Each of a drone's four arms folds on one of these, so 200,000 are needed a year. Heights are measured down from the seat of its head.
- The arm's eye has a 2.6 mm bore and turns by hand, about 115° each way. It pushes up on the head with 26 N.
- A hard landing pushes sideways with 107 N, 1.2 mm below the seat.
- The fixed plate has a 2.6 mm bore that gives support from 9.7 mm down.
- A brass M2 insert starts at 11.8 mm and is 2 mm long; its first 0.5 mm is bored out. Free space follows below it.
- Above the seat is a blind bore, 5.1 mm wide and 2.2 deep.
- It must be tightened fully without clamping the arm, using the 1.5 mm hexagon key that also fits the blade screws.

Tight in the insert yet free in the eye means a shoulder screw. The 2.5 mm shoulder is 11.8 mm long and lands on the insert, so tightening never changes the arm's freedom.

Taking the plate as the only support, landing bends the shoulder with 107 × 8.5 = 910 N mm. Over a section modulus of 1.53 mm³ that is about 590 MPa. Steel 23MnB4 hardened to class 10.9 yields at 940.

At 200,000 a year it is cold headed: the tip is extruded, the head upset with its socket and the M2 thread rolled, with no chips. The head is 5 mm wide and 2 thick, so it fits the blind bore. That leaves 0.2 mm above it, half a turn of the thread, so the bore only keeps a loose screw from falling out. The thread therefore gets a dry locking patch, safe on plastics, so that the turning arm does not work it loose; the key still undoes it. The socket is 1 mm deep. The thread's run-out sits in the insert's bored mouth, and its 2.4 mm length uses every turn of the insert and stands 0.4 mm out below.

The part in build123d (millimetres):

```python
"""Hinge pin, head up. z = 0 is the shoulder's foot, which lands on the insert, here called the nut; the head's seat is at z = 11.8."""

import math
from build123d import *

LEAD_IN = 0.3
ROOT_LOW = 2.5
ROOT_HIGH = 13.1
THRUST_PAD = 0.2
LOWER_PLATE = 2.7
PIN_D, PIN_HEAD_D, PIN_HEAD_H, PIN_THREAD = 2.5, 5, 2, 2.4  # a shoulder screw, M2, for the same key as the blades' screws
NUT_H = 2
PLATE_Z = ROOT_LOW - 0.3
PIN_Z = PLATE_Z - LOWER_PLATE + NUT_H  # the shoulder is drawn down on the nut
PIN_L = ROOT_HIGH + THRUST_PAD - PIN_Z
SOCKET_AF, SOCKET_DEPTH = 1.5, 1  # for a 1.5 hexagon key


def outline(corners, z=0, inset=0):
    """A closed wire of lines and arcs through the corners (x, y, radius), drawn inward by inset."""
    points = [Vector(c[0], c[1], z) for c in corners]
    turn = math.copysign(1, sum(p.X * q.Y - q.X * p.Y for p, q in zip(points, points[1:] + points[:1])))
    bends = []
    for k, p in enumerate(points):
        a, b = (p - points[k - 1]).normalized(), (points[(k + 1) % len(points)] - p).normalized()
        angle = math.atan2(a.cross(b).Z, a.dot(b))
        p += Vector(-a.Y - b.Y, a.X + b.X) * (turn * inset / (1 + a.dot(b)))
        r = corners[k][2] if len(corners[k]) > 2 else 0
        run = max(r - inset * math.copysign(1, angle * turn), 0.2) * math.tan(abs(angle) / 2) if r else 0
        bends.append((p - a * run, a, p + b * run, run))
    edges = []
    for (start, way, stop, run), following in zip(bends, bends[1:] + bends[:1]):
        if run:
            edges.append(Edge.make_tangent_arc(start, way, stop))
        edges.append(Edge.make_line(stop, following[0]))
    return Wire(edges)


def turned(*corners):
    """A solid of revolution about z, from corners (r, z, radius)."""
    return Solid.revolve(Plane.XZ * Face(outline(corners)), 360, Axis.Z)


def pin_profile(thread):
    top = PIN_L + PIN_HEAD_H
    return [(0, -PIN_THREAD), (thread / 2 - 0.2, -PIN_THREAD), (thread / 2, 0.2 - PIN_THREAD), (thread / 2, 0), (PIN_D / 2, 0), (PIN_D / 2, PIN_L),
            (PIN_HEAD_D / 2, PIN_L), (PIN_HEAD_D / 2, top - LEAD_IN), (PIN_HEAD_D / 2 - LEAD_IN, top), (0, top)]


with BuildPart() as pin:
    add(turned(*pin_profile(2)))
    with BuildSketch(Plane.XY.offset(PIN_L + PIN_HEAD_H)):
        RegularPolygon(SOCKET_AF / 2, 6, major_radius=False)
    extrude(amount=-SOCKET_DEPTH, mode=Mode.SUBTRACT)

result = pin.part
```
